We need a cover for the electronics end of a robot joint, two per robot, 10,000 a year. Take z along the barrel, from where its axis crosses that of the side port; x points to the port.

The barrel is 151 mm across. Its rim is cut at 17°, crosses the axis at z = 55.5 and is highest toward +x. A 2 mm foam gasket, 3.1 mm wide, lies on the rim and should be squeezed to 1.3 mm. Six hexagon standoffs with M3 threads, 6 mm deep, end at z = 78.1 on a 133 mm circle, at 30°, 90° and so on. Wires reach up to z = 75.

The joint works in sunlit halls, is wiped wet, gets knocked in vans and must reach IP54. People work beside it, so no sharp edges and no proud screw heads. Technicians open it often.

The cover has to press a gasket evenly, survive knocks and keep its colour in sunlight. At 10,000 a year a mould pays, and ASA weathers well.

The shell is 2.2 mm thick and ends at z = 86, with a 10 mm radius round the top. Its sides have 2° of draft, so it leaves the mould straight along z. The open edge follows the 17° rim, 1.3 mm above it, which sets the gasket's squeeze. A bead there, about 1.2 mm proud of the sides and 3.5 mm high, stiffens the edge. Toward the port it runs into the rounded top and stands up to 3.6 mm proud of it.

Six bosses run in from the wall and land on the standoffs, so the screws clamp plastic against metal and can't crush the gasket further. Each has a 2.2 mm floor with a 3.8 mm hole. With a 1 mm washer under its head, an M3 x 8 screw then reaches 4.8 mm into the thread. Washer and button head, 2.7 mm high together, sit at the bottom of a recess, 3.8 mm deep at the rounded edge and 5.7 mm on the inside, below the surface.

The bead's outer edges and the mouths of the recesses have a 0.5 mm radius. Without it they would be sharp, some as keen as 60°. The radius on the open edge ends outside the gasket, so it costs no sealing width: the edge presses about 1.9 mm of the gasket opposite the port, 2.2 mm at the sides and all of it at the port.

The screw holes lie inside the gasket, and the recesses hold water when the cover faces up, so bare screws would let it in and miss IP54. The washer under each head is therefore a sealing washer, its rubber face on the plastic, and at most 6.5 mm across to fit the 6.8 mm recess. With it an M3 x 6 would reach only 2.8 mm into the thread, hence the M3 x 8.

CAD program (CadQuery, mm):

```python
"""Large lid."""

from math import cos, radians, sin, tan
import cadquery as cq

DRAFT = 2

WEB = 8.5
SHIELD = 5
BOARD = 1.6
BOARD_POST = 12
LID_WALL, LID_BEAD, LID_BEAD_HEIGHT, LID_RECESS_R = 2.2, 1.2, 3.5, 3.4
LID_EDGE = 0.5  # radius on the bead's outer edges and the mouths of the recesses
GASKET_GAP = 1.3

r = 75.5  # barrel
top = 86  # crossing to the top of the lid
rim = 55.5  # crossing to the middle of the slanted rim
slant = 17
crown = 10  # radius of the lid's edge
cup = 37.8  # from the flexspline's boss to the circular spline's face
sunk = 2.8  # how deep the cup stands in the output bearing
face_z = -73  # z of the output bearing's face
race = 18  # width of the inner ring
stack, end_winding = 25, 6.5
post = 30  # standoff from board to lid
lid_angles = (30, 90, 150, 210, 270, 330)

cup_z = face_z + race - sunk
gear_seat = cup_z + cup  # the gear's seat on the web
stack_z = gear_seat + WEB + 1.5 + end_winding
winding_z = stack_z + stack + end_winding
deck = winding_z + 1.5  # the end shield's seat
shield_z = deck + SHIELD
board_z = shield_z + BOARD_POST
post_z = board_z + BOARD + post
post_r = r - 9


def slope(angle):
    return tan(radians(angle))


def around(radius, angles, z=0):
    return [cq.Location((0, 0, 0), (0, 0, 1), a) * cq.Location((radius, 0, z)) for a in angles]


rim_plane = cq.Plane(
    origin=(0, 0, rim),
    xDir=(cos(radians(slant)), 0, sin(radians(slant))),
    normal=(-sin(radians(slant)), 0, cos(radians(slant))),
)


def above_rim(above):
    """Everything higher than the given distance above the slanted rim."""
    return cq.Workplane(rim_plane).workplane(offset=above).rect(400, 400).extrude(200)


def lid_dome(inset=0):
    radius = r - inset
    height = top - inset
    return (
        cq.Workplane("XZ")
        .polyline([(0, 0), (radius + rim * slope(DRAFT), 0), (radius - (height - rim) * slope(DRAFT), height), (0, height)])
        .close()
        .revolve(360, (0, 0, 0), (0, 1, 0))
        .faces(">Z")
        .edges()
        .fillet(crown - inset)
    )


def lid_bosses():
    return (
        cq.Workplane("XY", origin=(0, 0, post_z))
        .pushPoints(around(post_r + 5, lid_angles))
        .slot2D(10 + 2 * LID_RECESS_R + 3.2, 2 * LID_RECESS_R + 3.2)
        .extrude(top - post_z, taper=-DRAFT)
        .intersect(lid_dome(LID_WALL / 2))
    )


seat = post_z + LID_WALL

bead = cq.Workplane(
    obj=cq.Solid.makeCone(r + LID_BEAD + rim * slope(1), r + LID_BEAD - (top - rim) * slope(1), top)
).cut(above_rim(GASKET_GAP + LID_BEAD_HEIGHT))

recess = cq.Solid.makeCone(LID_RECESS_R, LID_RECESS_R + 10 * slope(DRAFT), 10)
recesses = (
    cq.Workplane("XY", origin=(0, 0, seat))
    .pushPoints(around(post_r, lid_angles))
    .eachpoint(lambda place: recess.moved(place), True)
)
# for M3 x 8 screws on sealing washers
bores = (
    cq.Workplane("XY", origin=(0, 0, seat))
    .pushPoints(around(post_r, lid_angles))
    .circle(3.8 / 2)
    .extrude(-LID_WALL)
)

lid = (
    lid_dome()
    .union(bead)
    .cut(lid_dome(LID_WALL))
    .union(lid_bosses())
    .intersect(above_rim(GASKET_GAP))
    .cut(recesses)
    .cut(bores)
)

bead_edges = [
    edge
    for face in lid.faces(cq.selectors.ParallelDirSelector(rim_plane.zDir)).vals()
    for edge in face.outerWire().Edges()
]
mouths = [
    edge
    for place in around(post_r, lid_angles, top)
    for edge in lid.edges().vals()
    if (edge.positionAt(0.5) - cq.Vector(*place.toTuple()[0])).Length < LID_RECESS_R + 0.8
]
lid = lid.newObject(bead_edges + mouths).fillet(LID_EDGE)

result = lid
```
